The upper rim of a drum lampshade has to stay round, with nothing crossing the opening.

This part sits inside a plastic wall 0.4 mm thick and is glued to it. At the part's mid-height the wall's inside radius is 201.8 mm, and the wall leans inward 2.3° toward the top. Cloth covers the wall outside. A fabric tape 18 mm wide is then glued over the edge and right round this part, so it must have no sharp edge. The wall alone carries its weight.

A push of 9 N on the rim nearly tips the lamp even straight toward a leg, where it stands firmest. Under that push, squeezed across its diameter, the bare part should give no more than about 5 mm. Annual need: 20,000, for dry rooms.

The squeeze limit settles the wire. For a ring, the give is 0.149 F R³ / (E I). With 9 N and a 200 mm radius, 4 mm steel wire gives about 4 mm, while 3 mm wire would give nearly 13 mm. So I take 4 mm, in S235 mild steel, which rolls and welds easily. The ring weighs about 0.12 kg, little enough for the wall to carry.

Round wire also suits the tape, which wraps it without a corner to wear through.

The centre line has a radius of 199.8 mm. That puts the bare wire 0.05 mm from the leaning wall, which flexes to make room for coat and glue.

The wire is rolled to a hoop and butt-welded. The weld's flash is ground flush, as it would cut the tape and push the wall out. The hoop is then powder coated white, so that it doesn't rust or show dark through the cloth.

The model, in OpenSCAD:

```openscad
// Top ring.

$fn = 96;

SHADE_D = 425;
SHADE_TOP_D = 405;
SHADE_H = 245;
CLOTH = 0.5;
LINER = 0.4;
WIRE = 4;
TAPE = 0.5;
TAPER = atan((SHADE_D - SHADE_TOP_D) / 2 / SHADE_H);
LINER_OUT = WIRE / 2 + 0.05;  // from the rings' centres, with glue
CLOTH_OUT = LINER_OUT + LINER;
RING_R = SHADE_D / 2 - CLOTH - CLOTH_OUT;
RING_Z = LINER_OUT + TAPE;
RING_RISE = SHADE_H - 2 * RING_Z;
TOP_RING_R = RING_R - RING_RISE * tan(TAPER);

module ring() {
    rotate_extrude($fn = 360)
        translate([TOP_RING_R, 0])
            circle(d = WIRE);
}

ring();
```
